Wanted: the first gear of a small robot's drive, on the motor's own shaft.

- Shaft: 2.0 mm, knurled, standing 9.4 out of the motor's face. A boss round it takes up the first 1.6.
- It drives a 24-tooth crown gear at 3:1, module 0.5, pressure angle 20°. The two axes cross at right angles, 11.8 from the motor's face.
- The crown's teeth lie between radii 5.8 and 6.8 from its own axis. Their tips are 1.65 and their roots 2.85 from the motor's axis.
- Speed up to 11,500 rpm; stall torque 0.0032 N m.
- Lightly greased, in a closed case. Noise matters, since this is the fastest mesh.
- It must hold on the shaft without a key or a screw.

The ratio of 3:1 against 24 teeth asks for 8 teeth. So few would be badly undercut at 20°, so the profile is shifted outward by 0.4 module. That thickens the roots. The tip radius of 2.6 clears the crown's roots by 0.25. The root radius of 1.55 clears its tips by 0.1.

Load is small: 0.0032 N m at a 2 mm pitch radius is 1.6 N. Moulded PA6 carries that, and it runs more quietly than metal.

The bore is 1.96, a press fit of 0.04 on the knurled shaft, with a 0.15 chamfer to start it. About 0.57 mm of nylon is left between bore and tooth root.

At 4.4 mm the gear is much longer than the 1 mm band of crown teeth. It can therefore sit a little in or out on the shaft and still cover them.

CAD program (FreeCAD, mm):

```python
"""Motor pinion. The shaft is the z axis; z = 0 is the end toward the motor, 2.4 from the motor's face."""

import math
import FreeCAD as App
import Part
from FreeCAD import Vector

MOTOR_SHAFT_D = 2
MODULE, PRESSURE, SHIFT, BACKLASH = 0.5, 20, 0.4, 0.08
DEDENDUM = 1.3  # in modules; this pinion takes 1.3, and the spur stages after it are cut deeper, so that they mesh through the bearings' play
PINION_TEETH = 8
PINION_TIP_R = 2.6
PINION_L = 4.4
PRESS = 0.04


def polar(r, angle, z=0):
    return Vector(r * math.cos(math.radians(angle)), r * math.sin(math.radians(angle)), z)


def bore(d, depth):
    return Part.makeCylinder(d / 2, depth)


def lead_in(d, size):
    """Chamfers the mouth of a hole that runs along the z axis."""
    return Part.makeCone(d / 2 + size, d / 2 - size, 2 * size)


def half_tooth(teeth, shift, r):
    """Half the angle of an involute tooth at radius r, in radians."""
    alpha, pitch_r = math.radians(PRESSURE), MODULE * teeth / 2
    involute = lambda a: math.tan(a) - a
    thickness = MODULE * (math.pi / 2 + 2 * shift * math.tan(alpha)) - BACKLASH / 2
    return thickness / (2 * pitch_r) + involute(alpha) - involute(math.acos(min(pitch_r * math.cos(alpha) / r, 1)))


def spur(teeth, z0, z1, dedendum):
    """Involute teeth from z0 to z1, the first on +x; pinions are shifted out."""
    shift, tip = SHIFT, PINION_TIP_R
    root, base = MODULE * (teeth / 2 - dedendum + shift), MODULE * teeth / 2 * math.cos(math.radians(PRESSURE))
    edges = []
    for k in range(teeth):
        at = lambda r, way, tooth=k: polar(r, 360 * tooth / teeth + way * math.degrees(half_tooth(teeth, shift, r)), z0)
        edges += [
            Part.LineSegment(at(root, -1), at(base, -1)).toShape(),
            Part.Arc(at(base, -1), at((base + tip) / 2, -1), at(tip, -1)).toShape(),
            Part.LineSegment(at(tip, -1), at(tip, 1)).toShape(),
            Part.Arc(at(tip, 1), at((base + tip) / 2, 1), at(base, 1)).toShape(),
            Part.LineSegment(at(base, 1), at(root, 1)).toShape(),
            Part.LineSegment(at(root, 1), at(root, -1, k + 1)).toShape(),
        ]
    return Part.Face(Part.Wire(edges)).extrude(Vector(0, 0, z1 - z0))


pinion = spur(PINION_TEETH, 0, PINION_L, DEDENDUM)
pinion = pinion.cut(bore(MOTOR_SHAFT_D - PRESS, PINION_L))
pinion = pinion.cut(lead_in(MOTOR_SHAFT_D - PRESS, 0.15))

result = pinion
Part.show(result)
```
